In a robot's base, two blocks cap the guide rods of the left and right drive wheels. The tray lies on both, steadies them and carries the electronics.

Positions are from the tray's centre, x across and y to the rear, in mm.
- Blocks: centres at x ±152, each 28 × 116, with M6 threads at y ±20.
- Power board 110 × 204, centred: M3 at x ±50.5, y −97.5, −27, 43.5 and 97.5.
- Drive boards 76 × 110, at x ±101: M3 at x ±67.5 and ±134.5, y ±50.5.
- Camera holder below: M4 at (±22, −94).
- Lead clips: M4 at (±155.5, −97) and (±119, 97).
- It slides out forward between pillars 364 apart; the rear pillars begin at y 126.
- Load: each wheel's overhang presses its block inward with 60 N.
- 200 a year.

The rods of one wheel stand in line, with no spread across the robot. Alone, they would lean inward under the tyre's overhang. A flat plate across both blocks sets the two 60 N forces against each other.

I cut it by laser from 4.76 mm aluminium 5052-H32. The load hardly matters at this section; the threads do. M3 and M4 are tapped straight into the plate, with more than one diameter of thread, so the boards' standoffs need no nuts underneath.

The outline is 332 × 208 mm with corners of 12 mm. Its width ends flush with the blocks' outer sides and leaves 16 mm to the pillar at each side when the tray slides out. Its length covers the power board with 2 mm to spare at each end.

Four 6.6 mm holes take the M6 screws from above, so the tray comes off without disturbing the rods.

The part in CadQuery (millimetres):

```python
"""Tray. Its centre lies over x = y = 0; z counts from the floor, and the underside is at 206.85."""

import cadquery as cq

BOTTOM_T = 6.35
PLATE_T = 4.76
PLATE_Z = 70
PLATE_TOP = PLATE_Z + BOTTOM_T
TRAVEL = 10  # up and down
ROD_X = 152
BLOCK_H = 12
STOP_RING_T = 3
BUSH_L = 57
SPRING_FITTED = 34
SPRING_WASHER = (13, 24, 2.5)
BUSH_Z = PLATE_TOP + BLOCK_H + STOP_RING_T + TRAVEL
SPRING_Z = BUSH_Z + BUSH_L + SPRING_WASHER[2]
TOP_BLOCK_Z = SPRING_Z + SPRING_FITTED
TRAY_Z, TRAY_W, TRAY_L, TRAY_SCREW_Y = TOP_BLOCK_Z + BLOCK_H, 332, 208, 20
BOARD_HOLE_EDGE = 4.5
POWER_BOARD, POWER_BOARD_MIDDLE, POWER_HOLE_ROWS = (110, 204), 27, (-70.5, 0, 70.5, 124.5)  # the rows are measured from a line 27 in front of the board's middle
DRIVE_BOARD, DRIVE_BOARD_X = (76, 110), 101
HOLDER_SCREWS = [(-22, -94), (22, -94)]
CLIP_EAR = 8
MOTOR_CLIP_X, LEAD_CLIP_X, LEAD_CLIP_Y = 144, 108, 97
MOTOR_LEAD_D = 7
CLEAR = {3: 3.4, 4: 4.5, 5: 5.5, 6: 6.6, 8: 8.4}  # clearance holes; tapped holes are drawn at the thread's diameter


def grid(across, up, x=0, y=0):
    return [(x + i * across / 2, y + k * up / 2) for i in (-1, 1) for k in (-1, 1)]


def both_sides(points):
    return [*points, *((-x, y) for x, y in points)]


def board_holes(size, x=0, y=0):
    """A screw in each corner."""
    return grid(*(length - 2 * BOARD_HOLE_EDGE for length in size), x, y)


POWER_HOLES = both_sides([(POWER_BOARD[0] / 2 - BOARD_HOLE_EDGE, y) for y in POWER_HOLE_ROWS])
TRAY_POSTS = [(x, y - POWER_BOARD_MIDDLE) for x, y in POWER_HOLES] + board_holes(DRIVE_BOARD, DRIVE_BOARD_X) + board_holes(DRIVE_BOARD, -DRIVE_BOARD_X)
TRAY_SCREWS = grid(2 * ROD_X, 2 * TRAY_SCREW_Y)
CLIPS = {  # bore, and place: the lead runs along y, and the screw stands on the outer side
    "Motor lead clip": (MOTOR_LEAD_D, (MOTOR_CLIP_X, -LEAD_CLIP_Y)),
    "Feedback lead clip": (6, (LEAD_CLIP_X, LEAD_CLIP_Y))}


def clip_holes():
    return both_sides([(x + bore / 2 + CLIP_EAR, y) for bore, (x, y) in CLIPS.values()])


result = (
    cq.Workplane("XY", origin=(0, 0, TRAY_Z))
    .rect(TRAY_W, TRAY_L)
    .extrude(PLATE_T)
    .edges("|Z")
    .fillet(12)
    .faces(">Z")
    .workplane(origin=(0, 0, 0))
    .pushPoints(TRAY_SCREWS)
    .hole(CLEAR[6])
    .pushPoints(HOLDER_SCREWS + clip_holes())
    .hole(4)
    .pushPoints(TRAY_POSTS)
    .hole(3)
)
```
